A bearing for the handwheel end of a small rack pinion's steel shaft, in an aluminium housing. It also keeps the pinion in.

Heights are from the housing boss's flat face, outward positive.
- Housing: boss about 22 mm across, mouth tapped M16 × 1, 8 mm deep
- Shaft: 7.96 mm
- Shoulder on the shaft: at −6.1 mm; the pinion should have about 0.2 mm of end float in all, of which 0.1 mm is at its far end
- Handwheel hub: starts at +3.3 mm and turns
- Load: about 150 N across the shaft, turned slowly by hand and seldom oiled
- Surroundings: dust and scale; the visible end should stay bright
- Repair: must come out with an ordinary spanner
- 9,000 a year, three per machine

Brass runs on steel with little oil, and hexagon bar brings its own spanner flats. Thread and reamed bore are cut in one set-up, so the bore is true to the thread. The thread doesn't centre the bush closely: at the usual 6H/6g fit it has up to 0.3 mm of clearance, so the bush can sit 0.15 mm off the housing's axis. Tighten it with the shaft in place, and check that the shaft still turns freely.

The threaded part reaches 6 mm into the boss and stops 0.1 mm short of the shaft's shoulder. With the 0.1 mm at the far end, that makes the 0.2 mm of float. The head is 3 mm high and leaves 0.3 mm under the turning hub.

The 8 mm bore gives the shaft 0.04 mm of play over 9 mm of length. At 150 N the pressure is 150 / (8 × 9) = 2 MPa, low for brass.

A relief 14.5 mm across under the head lets it seat flat on the boss. The hexagon is 19.05 mm across flats. Nickel plating keeps the head bright, with the bore masked.

The part in build123d (millimetres):

```python
"""Pinion bush."""

from math import cos, pi, radians, sin, tan
from build123d import *

ORIGIN = (0, 0, 0)
UP = (0, 0, 1)
LEAD_IN = 0.4


def polar(radius, angle):
    return radius * cos(radians(angle)), radius * sin(radians(angle))


PINION_SHAFT = 8
BUSH_THREAD = 16
BUSH_L = 6
BUSH_HEAD = 3
BUSH_AF = 19.05


def outline(points, plane=Plane.XY):
    """A polygon; a third number rounds that corner."""
    with BuildSketch(plane) as sketch:
        turn = sum(a[0] * b[1] - b[0] * a[1] for a, b in zip(points, [*points[1:], points[0]]))
        Polygon(*[tuple(p[:2]) for p in (points if turn > 0 else points[::-1])], align=None)
        for x, y, radius in (p for p in points if len(p) == 3):
            fillet(sketch.vertices().sort_by_distance((x, y, 0))[0], radius)
    return sketch.sketch


def level(z):
    return Plane.XY.offset(z)


def hexagon(across, z=0):
    return outline([polar(across / 2 / cos(pi / 6), 60 * k) for k in range(6)], level(z))


def turned(profile, at=ORIGIN, along=UP, mode=Mode.ADD):
    """Revolves (radius, height) points about an axis; both ends are closed to it."""
    frame = Plane(at, z_dir=along)
    closed = [(0, profile[0][1])] * (profile[0][0] > 0) + list(profile) + [(0, profile[-1][1])] * (profile[-1][0] > 0)
    return revolve(outline(closed, Plane(at, frame.x_dir, -frame.y_dir)), Axis(at, along), mode=mode)


def bored(profile, at=ORIGIN, along=UP):
    turned(profile, at, along, Mode.SUBTRACT)


def steps(start, *runs, lead=LEAD_IN):
    """The profile of a stepped shaft from runs of (diameter, end), with both ends chamfered; a negative lead suits a bore."""
    points = []
    for d, end in runs:
        points += [(d / 2, start), (d / 2, end)]
        start = end
    if not lead:
        return points
    (r0, z0), (r1, z1) = points[0], points[-1]
    return [(r0 - lead, z0), (r0, z0 + abs(lead)), *points[1:-1], (r1, z1 - abs(lead)), (r1 - lead, z1)]


def through(d, start, end):
    return steps(start, (d, end), lead=-LEAD_IN)


def hex_head(across, start, end):
    """The turned outline over a hexagon, with its corners chamfered."""
    flat, corner = across / 2 - 0.2, across / 2 / cos(pi / 6) + 0.1
    drop = (corner - flat) * tan(pi / 6)
    return [(flat, start), (corner, start + drop), (corner, end - drop), (flat, end)]


PINION_BUSH = [(BUSH_THREAD / 2 - 0.7, -BUSH_L), *steps(0.7 - BUSH_L, (BUSH_THREAD, -1.6), (BUSH_THREAD - 1.5, 0), lead=0), *hex_head(BUSH_AF, 0, BUSH_HEAD)]
PINION_BUSH_BORE = [*through(PINION_SHAFT, -BUSH_L, BUSH_HEAD)[:2], (PINION_SHAFT / 2, BUSH_HEAD)]
across = BUSH_AF
profile = PINION_BUSH
bore = PINION_BUSH_BORE

with BuildPart() as piece:
    turned(profile)
    extrude(hexagon(across, profile[0][1]), profile[-1][1] - profile[0][1], mode=Mode.INTERSECT)
    bored(bore)

result = piece.part
```
